A sensor cable on a forklift mast is kept tight by a spring-loaded sleeve. This piece guides the sleeve and takes the spring's push. Use the cable's vertical axis as datum.

- A steel bulkhead stands 57 mm behind the axis.
- A crossbar of the moving mast passes 21 mm in front of it and must not touch.
- The sleeve's stem is Ø15.8 and slides 34 mm up and down.
- The spring, Ø22 outside, presses on the underside with 23 to 58 N.
- At its ends of travel the sleeve stops against this piece: an Ø18 shoulder from below, a Ø23 clip from above.

Indoors, unlubricated, with a small movement at each lift. We build 60 a year.

With 58 N at most, strength is no issue; guidance and room decide the shape. It is a small S355 block, laser-cut from 15 mm plate and welded to the bulkhead by its rear edge.

The bore is 16 mm, drilled, which gives the stem 0.2 mm of play. Over the 15 mm thickness the sleeve can tilt by less than 1°, so it slides without a separate bush. The bore is masked when the chassis is painted, since paint would use up that play.

The block is 44 mm wide. That leaves a full flat seat for the Ø22 spring and the Ø23 clip, with about 10 mm to the left and right of them.

Its front edge ends 19 mm ahead of the axis, 2 mm short of the passing crossbar, and the front corners are rounded to 12 mm.

The model, in build123d:

```python
"""Take-up bracket."""

from functools import cache
from build123d import *

def both(v):
    return -v, v


BULKHEAD_Y = 790
ANCHOR_PLATE_FRONT = 866
SHEAVE_AT = (892, 1825)
CHAIN_R = 45
FORK_CABLE_X = 16.5
TAKE_UP_AT = (FORK_CABLE_X, SHEAVE_AT[0] - CHAIN_R, 1545)
TAKE_UP_T = 15
TAKE_UP_BORE = 16
CUT = Mode.SUBTRACT


def span(xs, ys, radius=0, mode=Mode.ADD):
    """A rectangle between two x and two y."""
    with Locations((sum(xs) / 2, sum(ys) / 2)):
        size = abs(xs[1] - xs[0]), abs(ys[1] - ys[0])
        return RectangleRounded(*size, radius, mode=mode) if radius else Rectangle(*size, mode=mode)


def holes(points, d):
    with Locations(*points):
        Circle(d / 2, mode=CUT)


@cache
def make_take_up_bracket():
    """Stands out from the bulkhead; drawn about the cable."""
    with BuildPart() as bracket:
        with BuildSketch() as outline:
            span(both(22), (BULKHEAD_Y - TAKE_UP_AT[1], ANCHOR_PLATE_FRONT - TAKE_UP_AT[1]))
            fillet(outline.vertices().group_by(Axis.Y)[-1], 12)
            holes([(0, 0)], TAKE_UP_BORE)
        extrude(amount=TAKE_UP_T)
    return bracket.part


result = make_take_up_bracket()
```
